- Moving plate of a spring-closed holding brake. Springs press it on a lined disc; a magnet pulls it back 0.2 mm.
- Datum: brake axis.
- Magnet face: Ø105.9 outside, Ø32 bore, coil groove from R28 to R42. It sends about 2.2 mWb through the plate.
- Twelve springs of 77 N push on R47.5.
- Lining on the other face: R35 to R42, friction up to 0.45, so up to 16 Nm on this plate.
- Three fixed sleeves, Ø10, on R48 at 30°, 150° and 270°, run past the plate and may take its torque.
- A Ø30 shaft turns inside. Leads pass outside, from R53.5 outward.
- 4,000 a year.

The plate is part of the magnetic circuit, so it is mild steel. Its thickness follows from the flux: at the groove's inner edge 2.2 mWb crosses 2π × 28 × 7 mm = 1,230 mm², which makes 1.8 T. That is already near saturation, so I go no thinner than 7 mm.

Outside and bore match the magnet's poles, 105.9 and 32 mm. This leaves 1 mm round the shaft and 0.5 mm to the leads.

Three notches, 10.6 mm wide and open at the rim, slide on the sleeves with 0.3 mm a side. They guide the plate and take its torque: 16 Nm at R48 is 333 N, even if one sleeve has to take it all. The flat outline is laser cut, which needs no tool at 4,000 a year. Both faces are then ground, because a stroke of 0.2 mm forgives no warp.

The model, in CadQuery:

```python
"""Armature."""

import cadquery as cq

TRIPOD = (30, 150, 270)
REGISTER_D = 106
BRAKE_D = REGISTER_D - 0.1
BRAKE_BORE_D = 32
BRAKE_BOLT_R = 48
ARMATURE_T = 7
NOTCH_W = 10.6

armature = (
    cq.Workplane("XY")
    .circle(BRAKE_D / 2)
    .circle(BRAKE_BORE_D / 2)
    .extrude(ARMATURE_T)
    .polarArray(BRAKE_BOLT_R + 5, TRIPOD[0], 360, 3)     # it slides on the sleeves, which take the torque
    .slot2D(10 + NOTCH_W, NOTCH_W)
    .cutThruAll()
)

result = armature
```
